Please design the pot of a one-person camping set. It boils water on a gas stove and packs standing inside a cup.

Heights are from the pot's underside.
- Cup: bore 99.9 mm, inside floor corner R7.65. With the pot packed, the cup's rim is 70.65 mm up. The floor's middle is raised 0.6 mm out to R28 and falls to flat by R31.4.
- Lid: a loose lid stands on a lip 103 mm across and 0.35 mm thick. It needs a seat 3.5 mm below the rim in a 104.6 mm bore. Its lowest inner point is 3.2 mm above the seat.
- Contents: two stacked canisters, 90 mm across and 120 mm high together; or at least 800 ml to the brim.
- Hinge plate: 42 mm high, 47.5 mm wide, curved to suit your wall, its middle 30 mm below the rim. It brings 30 N at 50 mm from the pot's axis.

Keep the rim within 120 mm across and 140 mm high, and the mass under 85 g. Acid food must not attack it, and coatings are barred. We need 30,000 a year.

Bare metal under 85 g points to titanium: 469 cm² of 0.35 mm sheet weighs 74 g. The body is drawn in one piece, so it has no seam to leak, and 30,000 a year pays for the press tools.

The wall is 97.2 mm outside. That leaves 1.35 mm a side in the cup and 3.25 mm a side round a canister. The height of 125.5 mm puts the lid's lowest point about 123 mm above the canisters' base, and gives 912 ml.

The foot's 8 mm radius suits drawing and clears the cup's corner. The floor's middle rises 1.1 mm out to R32, so it passes over the cup's raised floor with 0.5 mm to spare and the pot stands on its outer ring. The hinge plate's lower edge is 74.5 mm up, 3.85 mm above the cup's rim.

The wall steps out to the lid's seat with bends of twice the sheet's thickness. Above it the edge is rolled outward into a 2.2 mm bead, which stiffens the mouth and hides the cut edge. The rim is 109 mm across.

The model, in CadQuery:

```python
"""Pot."""

import math

import cadquery as cq

SHEET = 0.35
POT_R, POT_H = 48.6, 125.5  # takes two 110 g gas canisters, 90 across and 65 high, nested
FOOT_R = 8
RIM_R, BEAD_R = 54.5, 1.1  # these set the mouth that the lid fits
CURL = 300  # degrees that the rim is rolled through
SEAT_DEPTH, STEP_FILLET = 3.5, 2 * SHEET
POT_PANEL_R, POT_PANEL_H = 32, 1.1  # clears the cup's, so that the pot stands on its outer ring
PANEL_SLOPE, PANEL_FILLET = 3, 4
HALF = SHEET / 2
MOUTH_R = RIM_R - 2 * BEAD_R


def bend(start, heading, turn, radius, offset):
    """Start, middle and end of a bend in the sheet, on the face that lies offset to the left of its middle."""
    side = math.copysign(radius, turn)
    x = start[0] - side * math.sin(heading)
    z = start[1] + side * math.cos(heading)
    return [(x - (offset - side) * math.sin(a), z + (offset - side) * math.cos(a))
            for a in (heading, heading + turn / 2, heading + turn)]


def face_bends(corners, radii, curl, offset):
    """All bends of one face of the sheet, from the axis out to the end of the bead."""
    headings = [math.atan2(q[1] - p[1], q[0] - p[0]) for p, q in zip(corners, corners[1:])]
    bends = []
    for corner, radius, before, after in zip(corners[1:], radii, headings, headings[1:]):
        turn = after - before
        trim = radius * math.tan(abs(turn) / 2)
        start = (corner[0] - trim * math.cos(before), corner[1] - trim * math.sin(before))
        bends.append(bend(start, before, turn, radius, offset))
    bends.append(bend(corners[-1], headings[-1], -math.radians(curl), BEAD_R - HALF, offset))
    return bends


def pressing(corners, radii, curl):
    """A round shell. The middle of its sheet runs outward through corners, then round a bead."""
    lower = face_bends(corners, radii, curl, -HALF)
    upper = face_bends(corners, radii, curl, HALF)
    x, z = corners[0]
    profile = cq.Workplane("XZ").moveTo(x, z - HALF)
    for start, middle, end in lower + [points[::-1] for points in reversed(upper)]:
        profile = profile.lineTo(*start).threePointArc(middle, end)
    return profile.lineTo(x, z + HALF).close().revolve(360, (0, 0, 0), (0, 1, 0))


def vessel(radius, height, panel_r, panel_h, curl=CURL):
    """Drawn body with a panel in its floor, a seat for the lid and a rolled rim."""
    panel, wall, seat, mouth = panel_h + HALF, radius - HALF, height - SEAT_DEPTH - HALF, MOUTH_R + HALF
    corners = [(0, panel), (panel_r, panel), (panel_r + PANEL_SLOPE, HALF),
               (wall, HALF), (wall, seat), (mouth, seat), (mouth, height - BEAD_R)]
    radii = [PANEL_FILLET, PANEL_FILLET, FOOT_R - HALF, STEP_FILLET + HALF, STEP_FILLET + HALF]
    return pressing(corners, radii, curl)


result = vessel(POT_R, POT_H, POT_PANEL_R, POT_PANEL_H)
```
